On top of a small drone sits a sensor head that looks for obstacles on four sides. The part wanted is its lower half, between canopy and cap. Coordinates are the craft's: x from the centre plane, y forward, z up.
- Canopy pad at z 41.6, with an opening 6.2 x 8.2 mm centred at y 18 for the leads.
- 1.4 mm screws rise through the canopy at (3.4, 9.4) and (-3.4, 27.4), ending at z 44.55; their last 1.1 mm tapers to 0.3 mm.
- Cap: ABS, welded on by ultrasound at z 48. Its wall is 1 mm thick; its rim is 18 mm wide at y 2, 23.6 mm from y 13 to 22, and 20 mm at y 35.
- Sensor board: 16 x 24 x 0.8 mm, underside at z 45, with 1.7 mm holes at (-3.4, 9.4) and (3.4, 27.4). The cap holds it down.
- Four 3 mm emitters look out level at z 48, one to each side.
- In a drop the head pulls with 4 N.
- Make 100,000 a year.

Everything here is stacked upward from the canopy, so the base is an open ABS tray with 1 mm walls, moulded with all its inside features facing the cap.

A hollow spigot, 6 x 8 mm, drops 2.4 mm into the canopy's opening. It locates the head, takes side load off the screws and passes the leads through a 4 x 6 mm way.

Four bosses carry the board at z 45. Two have 1.1 mm pilot holes for the screws from below, which reach in 2.95 mm and bite for 2.15 mm, as the last 0.8 mm of their points is thinner than the holes. The other two end in 1.55 mm pins that enter the board's holes, so the board needs no screws of its own.

The joint at z 48 runs through the emitters' axes. Each port is then a half round in the rim, and the emitters drop in with their board. Four short tongues at front and rear stand inside the cap's wall and align it fore and aft for joining. Sideways they miss: their ends stand over 1 mm clear of the cap's walls, which alone would leave the emitters to centre it. So each side has a like tongue from y 13.5 to 15.5. It follows the curve of the cap's wall 0.08 mm inside it, and so bears before the emitters do, as their ports in the two halves let the cap shift by 0.1 mm.

A flat rim would melt slowly and unevenly, so the weld needs an energy director. A ridge 0.3 mm high and 0.6 mm wide runs along the middle of the rim, and stops 0.45 mm short of the ports to keep its melt off the emitters.

The model, in CadQuery:

```python
"""Head base."""

import math
import cadquery as cq

THIN = 1.0
DRAFT = 0.7
PILOT_D = 1.1  # for 1.4 mm thread-forming screws
CLEAR_D = 1.7
BOSS_D = 3.4
HEAD_Z = 41.6
HEAD_SEAM = 48
HEAD_TOP = 54.5
HEAD_Y = 18
HEAD_PLAN = [(9, 2, 1.5), (11.8, 13, 14), (11.8, 22, 30), (10, 35, 1.5)]
HEAD_ROOF = [(7.6, 3, 1), (9.6, 13, 14), (9.5, 22, 30), (8.7, 34.4, 1)]
HEAD_FOOT = [(6.2, 6, 2), (7.6, 13, 10), (7.6, 22, 20), (6.8, 31, 2)]
HEAD_SCREWS = [(3.4, 9.4), (-3.4, 27.4)]
SENSOR_BOARD_Z = 45
EMITTER_D = 3
EMITTERS = [((8.3, HEAD_Y), 0), ((0, 29.7), 90), ((-8.3, HEAD_Y), 180), ((0, 7.3), 270)]


def lean(height, draft=DRAFT):
    return abs(height) * math.tan(math.radians(draft))


def polar(radius, degrees, about=(0, 0)):
    return about[0] + radius * math.cos(math.radians(degrees)), about[1] + radius * math.sin(math.radians(degrees))


def flipped(points):
    return [(-p[0], *p[1:]) for p in reversed(points)]


def both(half):
    """The whole plan from its right half."""
    return [*half, *flipped([p for p in half if p[0]])]


def rectangle(x0, x1, y0, y1, r=0):
    return [(x0, y0, r), (x1, y0, r), (x1, y1, r), (x0, y1, r)]


def outline(points, inset=0, z=0):
    """A closed wire at height z through anticlockwise corners (x, y, radius), moved in by inset."""
    spots, count = [cq.Vector(p[0], p[1], 0) for p in points], len(points)
    ways = [(spots[(k + 1) % count] - spots[k]).normalized() for k in range(count)]
    corners = []
    for k, point in enumerate(points):
        before, after = ways[k - 1], ways[k]
        inward = cq.Vector(-before.y - after.y, before.x + after.x, 0) * (1 / (1 + before.dot(after)))
        at, turn = spots[k] + inward * inset, math.atan2(before.cross(after).z, before.dot(after))
        if not point[2]:
            corners.append([at])
            continue
        radius = max(point[2] - math.copysign(1, turn) * inset, 0.2)
        reach, rise = radius * math.tan(abs(turn) / 2), math.copysign(radius / math.cos(turn / 2) - radius, turn)
        corners.append([at - before * reach, at + inward.normalized() * rise, at + after * reach])
    path = cq.Workplane("XY", origin=(0, 0, z)).moveTo(corners[0][0].x, corners[0][0].y)
    for k, corner in enumerate(corners):
        if k:
            path = path.lineTo(corner[0].x, corner[0].y)
        if len(corner) > 1:
            path = path.threePointArc(corner[1], corner[2])
    return path.close()


def stack(*sketches):
    """A ruled loft through sketches."""
    return cq.Workplane(obj=cq.Solid.makeLoft([sketch.val() for sketch in sketches], True))


def prism(points, z0, z1, draft=0, inset=0):
    """An outline drawn at z0 and extruded to z1, narrowing by the draft."""
    if draft:
        return stack(outline(points, inset, z0), outline(points, inset + lean(z1 - z0, draft), z1))
    return outline(points, inset, z0).extrude(z1 - z0)


def twin(solid):
    """A solid and its mirror image on the left."""
    return solid.mirror("YZ", union=True)


def bosses(places, d, tip, root):
    """Bosses of diameter d at the tip, with draft to the root."""
    height = tip - root
    boss = cq.Solid.makeCone(d / 2, d / 2 + lean(height, 1), height, cq.Vector(0, 0, 0), cq.Vector(0, 0, -1))
    return cq.Workplane("XY", origin=(0, 0, tip)).pushPoints(places).eachpoint(boss)


def pins(places, d, z0, z1):
    return cq.Workplane("XY", origin=(0, 0, z0)).pushPoints(places).circle(d / 2).extrude(z1 - z0)


def head_hull(inset, way):
    """The cap (1) or the base (-1), moved in by inset."""
    if way > 0:
        return stack(
            outline(both(HEAD_PLAN), inset, HEAD_SEAM - inset),
            outline(both(HEAD_PLAN), inset + 0.06, HEAD_SEAM + 2.2 - 0.2 * inset),
            outline(both(HEAD_ROOF), inset, HEAD_TOP - 0.4 - 0.8 * inset),
            outline(both(HEAD_ROOF), 0.5 + 0.8 * inset, HEAD_TOP - inset),
        )
    return stack(
        outline(both(HEAD_PLAN), inset, HEAD_SEAM + inset),
        outline(both(HEAD_PLAN), inset + 0.1, SENSOR_BOARD_Z - 0.6 + 0.4 * inset),
        outline(both(HEAD_FOOT), 0.5 * inset, HEAD_Z + inset),
    )


base = head_hull(0, -1).cut(head_hull(THIN, -1))
for at, angle in EMITTERS:
    start, way = cq.Vector(*polar(1, angle, at), HEAD_SEAM), cq.Vector(*polar(1, angle), 0)
    base = base.cut(cq.Solid.makeCylinder((EMITTER_D + 0.1) / 2, 8, start, way))

base = base.union(prism(rectangle(-3, 3, HEAD_Y - 4, HEAD_Y + 4, 1.2), HEAD_Z, HEAD_Z - 2.4))  # spigot
base = base.cut(prism(rectangle(-2, 2, HEAD_Y - 3, HEAD_Y + 3, 0.4), HEAD_Z + THIN, HEAD_Z - 2.4, DRAFT))

for y, inward in ((HEAD_PLAN[0][1], 1), (HEAD_PLAN[-1][1], -1)):  # tongues that locate the cap fore and aft
    root, tip = (rectangle(4, 7, *sorted((y + inward * wall, y + inward * 2.3))) for wall in (THIN / 2, THIN + 0.1))
    base = base.union(twin(prism(root, HEAD_SEAM, HEAD_Z, -DRAFT).intersect(head_hull(THIN / 2, -1))))
    base = base.union(twin(prism(tip, HEAD_SEAM, HEAD_SEAM + 1, 2)))

# A tongue on each side centres the cap, and follows the curve of its wall
side = rectangle(HEAD_PLAN[1][0] - 2.3, HEAD_PLAN[1][0], 13.5, 15.5)
base = base.union(twin(prism(side, HEAD_SEAM, HEAD_Z, -DRAFT).intersect(head_hull(THIN / 2, -1))))
base = base.union(twin(prism(side, HEAD_SEAM, HEAD_SEAM + 1, 2).intersect(head_hull(THIN + 0.08, 1))))

# Energy director for the weld, along the middle of the rim and broken at the ports
rim, crest = both(HEAD_PLAN), HEAD_SEAM + 0.3
director = prism(rim, HEAD_SEAM, crest, 40, THIN / 2 - 0.3).cut(prism(rim, HEAD_SEAM, crest, -40, THIN / 2 + 0.3))
for x, y in ((2, 20), (20, 2)):
    director = director.cut(prism(rectangle(-x, x, HEAD_Y - y, HEAD_Y + y), HEAD_SEAM - 1, HEAD_SEAM + 1))
base = base.union(director)

head_pins = [(-x, y) for x, y in HEAD_SCREWS]
base = (
    base.union(bosses(HEAD_SCREWS, BOSS_D, SENSOR_BOARD_Z, HEAD_Z + 0.5))
    .cut(pins(HEAD_SCREWS, PILOT_D, HEAD_Z, SENSOR_BOARD_Z))
    .union(bosses(head_pins, BOSS_D - 0.8, SENSOR_BOARD_Z, HEAD_Z + 0.5))
    .union(pins(head_pins, CLEAR_D - 0.15, SENSOR_BOARD_Z, SENSOR_BOARD_Z + 1.1))
)

result = base
```
